Behind a robot arm's foot, an air valve sits on top of a flat steel plate and needs a cover against dust and knocks. Take the valve's centre on the plate as datum: the valve is 84 x 50 mm and 45 mm high, and its hoses come up through 30 mm holes at 80 mm to the left and right. Two M4 threads lie 117 mm to the left and right. The plate ends 132 mm to each side and 92 mm behind, a step crosses it 88 mm in front, and the arm's shoulder sweeps past 140 mm above it. It may be leaned on by hand, and is taken off to service the valve. One cell needs one, so 150 a year.

A folded box, open below, covers valve and hose bends and comes off with two screws. It is 2 mm DC01, laser-cut and bent, which needs no tool of its own at 150 a year. Tumbling takes the edges off before powder coating.

The box is 210 x 160 mm and 50 mm high. Inside it is 206 mm wide, so both hose holes, which end 95 mm from the middle, lie under it. The 48 mm inside height leaves 3 mm over the valve, and a hand that leans on the top with 300 N bends it by about 1 mm. That hand can be caught under the arm's shoulder, and ISO 13854 keeps 100 mm free for it. A 70 mm box would leave 70 mm, and even this one leaves only 90 mm under a shoulder at 140 mm. So the designer of the arm's foot is asked to make it 10 mm taller, 119 instead of 109 mm, which gives 150 - 50 = 100 mm. Until the foot is taller, 10 mm are missing.

The left and right sides end in feet turned outward, each with a 4.5 mm hole at 117 mm. The feet end at 125 mm, within the plate. The front and rear flaps stop 0.5 mm above the plate, so the cover bears on its feet alone. The four corners need no weld. Flaps only as wide as their bends would leave a slit of 5.7 mm at each corner from top to bottom, which lets dust in. So all four flaps are 3.5 mm wider at each end, from 1 mm below their bends down. That leaves a seam of 0.7 mm, which is filled with sealant after coating, together with the small notches at its top and beside the foot.

The model, in CadQuery:

```python
"""Valve cover, as it stands. The origin is over the valve's centre, on the underside of the top, 48 mm above the plate; y runs to the rear."""

import cadquery as cq

CLEARANCE = {3: 3.4, 4: 4.5, 5: 5.5, 6: 6.6, 8: 9, 10: 11, 12: 13.5}
COVER_W = 210
COVER_L = 160
COVER_H = 50
COVER_EAR, COVER_EAR_AT = 3.5, 1  # each flap is so much wider at both ends, from so far below its bend; the seams that remain are filled with sealant
SHEET, SHEET_R = 2, 2
BEND = SHEET + SHEET_R
LIP_HOLE = 13

x, y = COVER_W / 2 - BEND, COVER_L / 2 - BEND
side_w, end_w = 2 * y - 2 * SHEET, 2 * (x - SHEET)
ear_z = -SHEET_R - COVER_EAR_AT
bottom = SHEET - COVER_H


def bend(plane, at, w):
    """Half of the top with its bend, which starts at the given distance from the centre, down to the flap's ears."""
    return (
        cq.Workplane(plane)
        .moveTo(0, SHEET)
        .lineTo(at, SHEET)
        .tangentArcPoint((at + BEND, -SHEET_R), relative=False)
        .lineTo(at + BEND, ear_z)
        .lineTo(at + SHEET_R, ear_z)
        .lineTo(at + SHEET_R, -SHEET_R)
        .tangentArcPoint((at, 0), relative=False)
        .close()
        .extrude(w / 2, both=True)
    )


top = cq.Workplane("XY").box(2 * x, 2 * y, SHEET, centered=(True, True, False))

# The sides, each with a foot
inner, outer = x + SHEET_R, x + BEND
foot_x = inner + BEND
side_flap = (
    cq.Workplane("XZ")
    .moveTo(inner, ear_z)
    .lineTo(outer, ear_z)
    .lineTo(outer, bottom + BEND)
    .tangentArcPoint((foot_x, bottom + SHEET), relative=False)
    .lineTo(foot_x + LIP_HOLE + 5, bottom + SHEET)
    .lineTo(foot_x + LIP_HOLE + 5, bottom)
    .lineTo(foot_x, bottom)
    .tangentArcPoint((inner, bottom + BEND), relative=False)
    .close()
    .extrude(side_w / 2 + COVER_EAR, both=True)
)
foot_hole = (
    cq.Workplane("XY", origin=(0, 0, bottom - 1))
    .center(foot_x + LIP_HOLE - 3, 0)
    .circle(CLEARANCE[4] / 2)
    .extrude(SHEET + 2)
)
sides = bend("XZ", x, side_w).union(side_flap).cut(foot_hole).mirror("YZ", union=True)

# The ends, which stop 0.5 above the plate
end_flap = (
    cq.Workplane("YZ")
    .moveTo(y + SHEET_R, ear_z)
    .lineTo(y + BEND, ear_z)
    .lineTo(y + BEND, bottom + 0.5)
    .lineTo(y + SHEET_R, bottom + 0.5)
    .close()
    .extrude(end_w / 2 + COVER_EAR, both=True)
)
ends = bend("YZ", y, end_w).union(end_flap).mirror("XZ", union=True)

result = top.union(sides).union(ends)
```
